A driverless truck has a front that stands upright to 470 mm above the floor, then curves back at 6,400 mm radius to the roof at 1,650 mm. We need the outer sheet of that curved part at the left corner. Sizes are in mm: x from the truck's centre, z from the floor.

- The middle panel's edge is an arc through (−665, 472), (−400, 1,000) and (−230, 1,650). Both sheets must look like one surface with an even, narrow seam.
- The truck's flank is at x −700. A flat 2 mm side sheet meets this one there and is joined to it for good.
- Frame rails behind take M6 screws at (−560, 1,215) and (−560, 1,622).
- A signal lamp of 0.4 kg sits at (−605, 1,375). It is screwed from behind with M6, 105 above and below its middle along the curve. Its rear boss is 24 across.
- Damp rooms, washed down.
- 20 a year, without forming dies.

The surface curves one way only, so flat sheet can be rolled to it without a die. I use 2 mm DC01, laser-cut with its holes and then rolled to 6,400 mm radius.

The inner edge follows the middle panel's arc, set off sideways by 3 mm for the seam. The sheet is therefore only 32 mm wide at the bottom and 467 mm at the top. Its outer edge runs out to x −700 and covers the front edge of the side sheet. The two are welded together with short stitches from outside, because the truck's side frame fills the corner behind them. Stitches warp thin sheet less than a full seam. They are ground flush, and the corner is powder coated as one piece. Powder doesn't reach into the slit between the stitches, so a bead of polyurethane sealant must close it from outside after coating. Then no bare joint faces the washing water.

Two 6.6 mm holes take the frame screws and two more take the lamp's. A 30 mm hole leaves 3 mm round the lamp's boss. The lamp's frame covers that hole, so its edge needs no trim.

The part in FreeCAD (millimetres):

```python
"""Left corner front."""

import math
import FreeCAD as App
import Part
from FreeCAD import Vector

SIDES = (-1, 1)
X = Vector(1, 0, 0)
CLEAR = {3: 3.4, 4: 4.5, 5: 5.5, 6: 6.6, 8: 9, 10: 11, 12: 13.5, 16: 17.5, 20: 22, 24: 26}
HALF = 700
HEIGHT = 1650
SKIN = 2
SEAM = 3
WAIST = 470  # the front is upright below, and curves back above
FRONT_R = 6400
FRONT_SWEEP = ((665, WAIST + 2), (400, 1000), (230, HEIGHT))  # seam of front panel and corner covers: x, z
LAMP_AT = (-605, 1375)
LAMP_HOLES = [(0, t * 105) for t in SIDES]
RAIL_HOLES = (-560, -180, 180, 560)
FRONT_RAIL_Z = (505, 1215, 1622)
CORNER_SCREWS = [(s * RAIL_HOLES[-1], z) for s in SIDES for z in FRONT_RAIL_Z[1:]]


def on_curve(x, up, depth=0):
    """A place on the front's curve, from a place on it with z outward and y upward."""
    turn = App.Placement(Vector(x, 0, -FRONT_R), App.Rotation(X, -math.degrees(up / FRONT_R)))
    return turn * App.Placement(Vector(0, 0, FRONT_R - depth), App.Rotation())


def on_front(x, z, depth=0):
    upright = App.Placement(Vector(0, 0, WAIST), App.Rotation(X, 90))
    return upright * on_curve(x, FRONT_R * math.asin((z - WAIST) / FRONT_R), depth)


def rolled_front(outline):
    """The part of the curved front that lies inside an outline face."""
    outer, inner = [[on_front(-HALF - 10, z, depth).Base for z in (WAIST, 1100, HEIGHT)] for depth in (0, SKIN)]
    profile = Part.Wire([
        Part.Arc(*outer).toShape(),
        Part.LineSegment(outer[2], inner[2]).toShape(),
        Part.Arc(inner[2], inner[1], inner[0]).toShape(),
        Part.LineSegment(inner[0], outer[0]).toShape(),
    ])
    sheet = Part.Face(profile).extrude(Vector(2 * (HALF + 10), 0, 0))
    return sheet.common(outline.extrude(Vector(0, 300, 0)))


def pierce(shape, places, d):
    for place in places:
        hole = Part.makeCylinder(d / 2, 4 * SKIN, Vector(0, 0, -2 * SKIN))
        shape = shape.cut(hole.transformed(place.toMatrix()))
    return shape


def swept(sweep, by=0):
    """The three points of a curved seam on the left, set off sideways."""
    return [Vector(-(u + by), -10, z) for u, z in sweep]


def corner_front():
    seam = swept(FRONT_SWEEP, SEAM)
    top, bottom = Vector(-HALF, -10, HEIGHT), Vector(-HALF, -10, FRONT_SWEEP[0][1])
    outline = Part.Wire([
        Part.Arc(*seam).toShape(),
        Part.LineSegment(seam[2], top).toShape(),
        Part.LineSegment(top, bottom).toShape(),
        Part.LineSegment(bottom, seam[0]).toShape(),
    ])
    front = rolled_front(Part.Face(outline))
    return pierce(front, [on_front(x, z) for x, z in CORNER_SCREWS if x < 0], CLEAR[6])


centre = on_front(*LAMP_AT)
cheek = corner_front()
cheek = pierce(cheek, [centre * on_curve(*p) for p in LAMP_HOLES], CLEAR[6])
cheek = pierce(cheek, [centre], 30)

result = cheek
Part.show(result)
```
